Under a robot's saddle, two upright plates tie a back plate to the bridge above. Design the one without the motor.

Datum: its inner face, the arm's axis, the back plate's lower edge; x outward, mm.

- Bridge: underside at z 376.5, 20 thick. M8 screws come down at x 10, y -40, 25 and 88, and a 10 mm pin at y 57. An opening from y 107 to 209 reaches out to x 24.
- Back plate: aluminium, 20 thick and 254 wide, from y 185 to 205. Its edge meets the inner face and has M8 threads at y 195, z 36, 192, 342, 452 and 577.
- Guide blocks on the back plate, at z 62 and 562, push it fore and aft with 3.2 kN.
- This plate bears half the resulting 1.6 kN m.
- The saddle should be light. 80 a year.

The upper guide blocks sit about 165 mm above the bridge. If the back plate stood free there, 3.2 kN would bend it by some 0.4 mm and the arm would swing with it. So this plate doesn't stop at the bridge. A horn rises through the opening to z 602 and takes two of the back plate's five screws above the bridge.

Below, the plate is 260 mm deep, and 0.8 kN m hardly stresses it. Its front edge at y -55 gives the three bridge screws their spread; the worst sees about 4 kN.

The 20 mm thickness comes from the upper edge, which has to hold M8 threads 22 deep and the pin's hole. I mill it from 6061 plate, light and easily threaded. The edge holes are made in a jig, and the screws into the back plate are countersunk. It is powder coated.

The model, in CadQuery:

```python
"""Side plate."""

import cadquery as cq

PITCH = {3: 0.5, 4: 0.7, 5: 0.8, 6: 1, 8: 1.25, 10: 1.5, 12: 1.75, 16: 2, 20: 2.5}
CLEAR = {3: 3.4, 4: 4.5, 5: 5.5, 6: 6.6, 8: 9, 10: 11, 12: 13.5, 16: 17.5, 20: 22}
LEAD_IN = 0.5
DOWEL_D = 10
DOWEL_HOLE = 16
FACE_STOCK = 0.5  # ground off two of the welded layers under the bridge (PAD_T and BASE_T), so it counts in the bridge's height
PEDESTAL_H = 550
BEAM_H = 180
BEAM_TOP = PEDESTAL_H + BEAM_H
PAD_T = 20 - FACE_STOCK
GUIDE = {35: dict(H=55), 25: dict(H=40)}
Y_RAIL_Z = BEAM_TOP + PAD_T
PLATE_T = 20
CARRIAGE_T = 28.5
CARRIAGE_Z = Y_RAIL_Z + GUIDE[35]["H"]
CARRIAGE_TOP = CARRIAGE_Z + CARRIAGE_T
BASE_T = 12 - FACE_STOCK
FRAME_Z = CARRIAGE_TOP + BASE_T
TUBE_H = 150
FRAME_TOP = FRAME_Z + TUBE_H
STRIP_T = 10
BRIDGE_Z = FRAME_TOP + STRIP_T + GUIDE[25]["H"]
HANGER_Z = 668
HANGER_REAR = 205
SIDE_PLATE_FRONT = -55
BACK_Y = HANGER_REAR - PLATE_T
HORN_Y, HORN_TIP, HORN_TOP, HORN_R = 120, 40, 1270, 11  # both hanging plates rise through the bridge and brace the back plate
HANGER_SCREW_YS = (-40, 25, 88)
HANGER_DOWEL_Y = 57
BACK_SCREWS = (704, 860, 1010, 1120, 1245)


def make_side_plate():
    """Dowelled and screwed up to the bridge, and screwed sideways to the back plate."""
    high, top = BRIDGE_Z - HANGER_Z, HORN_TOP - HANGER_Z
    horn = [(HANGER_REAR - HORN_TIP, top, 10), (HORN_Y, high + PLATE_T + 10, 30), (HORN_Y, high, HORN_R)]
    plate = (
        cq.Workplane("YZ")
        .polyline(
            [(SIDE_PLATE_FRONT, 0), (HANGER_REAR, 0), (HANGER_REAR, top)]
            + [(y, z) for y, z, _ in horn]
            + [(SIDE_PLATE_FRONT, high)]
        )
        .close()
        .extrude(PLATE_T)
    )
    for y, z, radius in horn:
        plate = plate.edges(cq.selectors.NearestToPointSelector((PLATE_T / 2, y, z))).fillet(radius)

    # Tapped holes; a blind one is drilled three pitches deeper.
    screws = [(0, y) for y in HANGER_SCREW_YS]
    plate = (
        plate.copyWorkplane(cq.Workplane("XY", origin=(PLATE_T / 2, 0, high)))
        .pushPoints(screws)
        .hole(8, 22)
        .pushPoints(screws)
        .hole(round(8 - PITCH[8], 1), 22 + 3 * PITCH[8])
    )

    # A reamed seat with its lead-in.
    plate = plate.pushPoints([(0, HANGER_DOWEL_Y)]).cskHole(DOWEL_D, DOWEL_D + 2 * LEAD_IN, 90, DOWEL_HOLE)

    # Countersunk clearance holes for the back plate's screws.
    return (
        plate.copyWorkplane(cq.Workplane("YZ", origin=(PLATE_T, 0, 0)))
        .pushPoints([(BACK_Y + PLATE_T / 2, z - HANGER_Z) for z in BACK_SCREWS])
        .cskHole(CLEAR[8], 2.24 * 8, 90)
    )


result = make_side_plate()
```
